Inside a robot joint, wires must pass a hollow motor shaft without touching it. A tube fixed to the joint's output does this, and also carries the output's angle back to a sensor. There are two such joints per robot, so 400 a year.

Distances run from the output end.
- 0 to 10.4 mm: seat in a flange, 14.05 mm, with a stop at the end.
- 26.3 mm: lip of a 14 mm grease seal, which turns with the shaft.
- 92.8 to 100.8 mm: plastic bush in the shaft, bore 14.08 mm.
- 101.3 to 103.8 mm: magnet ring, bore 14.05 mm, flush with the tube's end.

The shaft's bore is 15 mm. It turns at up to 1,500 rpm; the tube hardly moves. Six wires go through, two of 2.2 mm and four of 0.8 mm, and twist by up to 175° either way. They are threaded with their plugs on, of which the widest, an XT30, is 10.2 mm wide and 5.2 mm thick.

Seal, bush and both seats all ask for 14 mm, so the outside is one plain cylinder, 103.8 mm long. That leaves 0.5 mm to the turning shaft.

The seal's lip rubs at π × 14 mm × 25 per second = 1.1 m/s. Bare 304 would wear a groove there, so the drawn tube is ground and hard chromed. Stainless steel also hardly disturbs the field of the magnet ring.

A 1.5 mm wall is stiff enough to grind true, and leaves an 11 mm bore in which the six wires lie loosely and can twist. For the XT30 it is tight: with four square corners that would need √(10.2² + 5.2²) = 11.4 mm. Two of its corners are bevelled, so it may just pass. One must be tried in an 11 mm hole before tubes are made; if it sticks, its square corners must be filed round. Both ends have a slim outside taper, 0.4 mm deep over 1 mm. For the seal's lip that is too little: it leaves an end of 13.2 mm, where a 14 mm seal needs about 12 mm, so the edge can cut the lip. A deeper taper would take most of the magnet ring's seat. So the shaft with its seal is slid on over a smooth, greased acetal plug, a tool that serves for every such joint and is not in the model below. Its stem, 10.9 mm thick and 20 mm long, stands in the tube's bore. Against the tube's end the plug is 13.4 mm wide, so that it covers the edge all round in spite of the stem's 0.1 mm of play. From there it tapers to 11.5 mm over 3 mm, and goes on as a 20 mm handle. Once the shaft is on, the plug is pulled out, and the tube's end is wiped free of grease with alcohol before the magnet ring is glued on. The bore's edges are chamfered by 0.3 mm for the wires' sake.

CAD program (build123d, mm):

```python
"""Cable tube 25. Its output end is at z = 13; the brief's distances run from there toward -z."""

import math
from dataclasses import dataclass
from functools import cache
from typing import NamedTuple
from build123d import *

CAST_STOCK = 2
OUTER_RING = 8
INNER_RING = 15
OUTPUT_PILOT = 2
OUTPUT_GRIP = 6
SPIGOT = 1.5
FLEX_BOSS = 2.4
TUBE_FLANGE = 2
TUBE_SEAT = 6
WAVE_GRIP = 5
FRONT_LIP = 3.5
PLATE_T = 5
BRAKE_EAR = 2
BRAKE_FLAT = 0.4
ENCODER_RISE = 7.5
PLATE_SCREW_ANGLE = 60
THIN_SLEEVE, THICK_SLEEVE = (4, 3.2), (6, 5)  # outside, bore
BOND = 0.05


class Ring(NamedTuple):
    """A ring of screws."""
    pcd: float
    count: int
    m: float
    start: float = 0

    def points(self, z=0):
        return [(*polar(self.pcd / 2, self.start + 360 * k / self.count), z) for k in range(self.count)]


class Motor(NamedTuple):
    od: float
    stack: float
    length: float
    air_gap_d: float
    bore: float
    rim: float
    torque: float
    wire: float
    grams: tuple  # stack, windings, rotor


class PlugKind(NamedTuple):
    """A low side-entry plug, which passes the cable tube with its wires on."""
    name: str
    width: float
    reach: float  # from the socket's middle to where the wires leave the plug
    height: float  # of the wires over the board
    pitch: float
    run: float  # of the wires, up to their first bend
    lift: float
    sunk: float = 0  # how far the wires reach into a long plug, whose housing is left off


XT30, PICO_LOCK, GH = PlugKind("XT30", 10.2, 16.5, 2.6, 5, 7.5, 0, 7), PlugKind("Pico-Lock", 6, 8, 1.2, 2, 11.5, 2.6), PlugKind("GH", 6.3, 5.5, 2.2, 1.25, 12.5, 0.6)
ARM_PLUGS = {"feed": (XT30, (-22.5, 0), 180), "feed signals": (GH, (-23, -12.5), 180), "onward": (XT30, (0, 22.5), 270), "wrists": (PICO_LOCK, (-13, 16.5), 270), "onward signals": (GH, (0, -13), 90)}
WRIST_PLUGS = {"feed": (PICO_LOCK, (-7.5, 9.7), 180), "feed signals": (GH, (-7.5, -10), 180), "onward": (PICO_LOCK, (-15.7, -1), 0), "onward signals": (GH, (4, 17), 270)}


@dataclass(frozen=True)
class Cartridge:
    size: int  # of the strain wave set
    rated: float
    od: float
    flange_d: float
    gear_bore: float
    pitch_d: float
    cup: float
    spline_w: float
    bearing_z: float  # where the output bearing and the flexspline meet
    boss_d: float
    boss_bore: float
    output_d: float
    cable_hole: float
    mount: Ring
    stack: Ring
    output: Ring
    flex: Ring
    wave: Ring
    plate: Ring
    posts: Ring
    motor: Motor
    front: tuple  # ball bearings: name, bore, outside, width
    rear: tuple
    tube: tuple  # outside, bore
    seal_d: float
    bush: tuple  # outside, length
    brake_d: float
    lead_r: float
    sleeve: tuple
    standoff: float
    board_d: float

    skirt_d = property(lambda c: c.flange_d + 1)
    spot_d = property(lambda c: c.output.pcd + 2 * c.output.m + 2)
    ring_top = property(lambda c: c.bearing_z + OUTER_RING)
    output_face = property(lambda c: c.bearing_z + INNER_RING)
    skirt_floor = property(lambda c: c.output_face - OUTPUT_PILOT)
    output_clamp = property(lambda c: c.output_face + OUTPUT_GRIP)
    link_room = property(lambda c: c.output_clamp + CAST_STOCK)  # where the driven link's room begins
    flex_clamp = property(lambda c: c.bearing_z - FLEX_BOSS - TUBE_FLANGE)
    tube_end = property(lambda c: c.bearing_z + TUBE_SEAT)
    shaft_bore = property(lambda c: (c.tube[0] + c.bush[0]) / 2)
    stack_screw = property(lambda c: 5 * math.ceil((c.ring_top - c.motor_z + 6) / 5))
    wave_clamp = property(lambda c: c.motor_z - SPIGOT + WAVE_GRIP)
    seal_z = property(lambda c: c.wave_clamp + c.wave.m + 0.5)
    plugs = property(lambda c: WRIST_PLUGS if c is SMALL else ARM_PLUGS)
    spline_z = property(lambda c: c.bearing_z - c.cup)
    motor_z = property(lambda c: c.spline_z - c.spline_w)
    front_z = property(lambda c: c.motor_z - FRONT_LIP - c.front[3])
    stack_z = property(lambda c: c.front_z - (c.motor.length - c.motor.stack) / 2)
    end_z = property(lambda c: c.front_z - c.motor.length - 3)
    rear_z = property(lambda c: c.end_z - 2)
    brake_z = property(lambda c: c.end_z - PLATE_T)
    brake_bore = property(lambda c: c.rear[1] - 1)
    flat_x = property(lambda c: c.brake_bore / 2 - BRAKE_FLAT - BOND / 2)
    board_z = property(lambda c: c.brake_z - BRAKE_EAR - c.standoff)
    encoder_z = property(lambda c: c.board_z + ENCODER_RISE)
    encoder_d = property(lambda c: c.tube[0] + 17)
    tube_z = property(lambda c: c.encoder_z - 5)
    dowel = property(lambda c: polar(c.output.pcd / 2, c.output.start + 180 / c.output.count))


B6802, B6804, B6805 = ("6802", 15, 24, 5), ("6804", 20, 32, 7), ("6805", 25, 37, 7)
LARGE = Cartridge(25, 67, 85, 99, 67, 63.5, 21.8, 10, 7, 40, 20, 62, 30,
                  Ring(93, 12, 3, 15), Ring(75, 8, 4), Ring(50, 10, 4), Ring(32, 12, 4), Ring(20, 4, 2.5), Ring(77.5, 3, 2.5, PLATE_SCREW_ANGLE), Ring(58, 3, 2.5),
                  Motor(70, 18, 28, 51, 40, 2, 1.25, 1.8, (160, 145, 130)), B6805, B6804, (14, 11), 26, (16, 8), 50, 26, THICK_SLEEVE, 20, 66)
SMALL = Cartridge(14, 7.8, 50, 65, 38, 35.6, 18.5, 6, 4, 25, 13, 34, 17,
                  Ring(58, 6, 3, 30), Ring(44, 6, 3), Ring(25, 6, 3), Ring(19, 6, 3), Ring(15.5, 4, 2.5), Ring(45, 3, 2.5, PLATE_SCREW_ANGLE), Ring(43, 3, 2.5),
                  Motor(40, 10, 17.2, 25.5, 17, 1.5, 0.125, 1.2, (37, 32, 21)), B6804, B6802, (10, 8), 22, (11, 6), 37, 17, THIN_SLEEVE, 18, 49.6)


def polar(r, angle):
    return r * math.cos(math.radians(angle)), r * math.sin(math.radians(angle))


def turned(profile):
    """The solid of a half section, given as (diameter, z)."""
    return Solid.revolve(Face(Wire.make_polygon([(d / 2, 0, z) for d, z in profile])), 360, Axis.Z)


TUBE_LEAD_IN, TUBE_MOUTH = (0.4, 1), 0.3  # for the seal's lip, which a tapered plug leads on to it: across and along; and for the wires


@cache
def make_cable_tube(c):
    """Keeps the cable off the rotor shaft, and takes the output's angle back to its encoder. It is ground for the grease seal, and its free end runs in a bush."""
    (outside, bore), (across, along), low, high = c.tube, TUBE_LEAD_IN, c.tube_z, c.tube_end
    with BuildPart() as tube:
        add(turned([(bore, low + TUBE_MOUTH), (bore + 2 * TUBE_MOUTH, low), (outside - 2 * across, low), (outside, low + along), (outside, high - along), (outside - 2 * across, high),
                    (bore + 2 * TUBE_MOUTH, high), (bore, high - TUBE_MOUTH)]))
    return tube.part


result = make_cable_tube(LARGE)
```
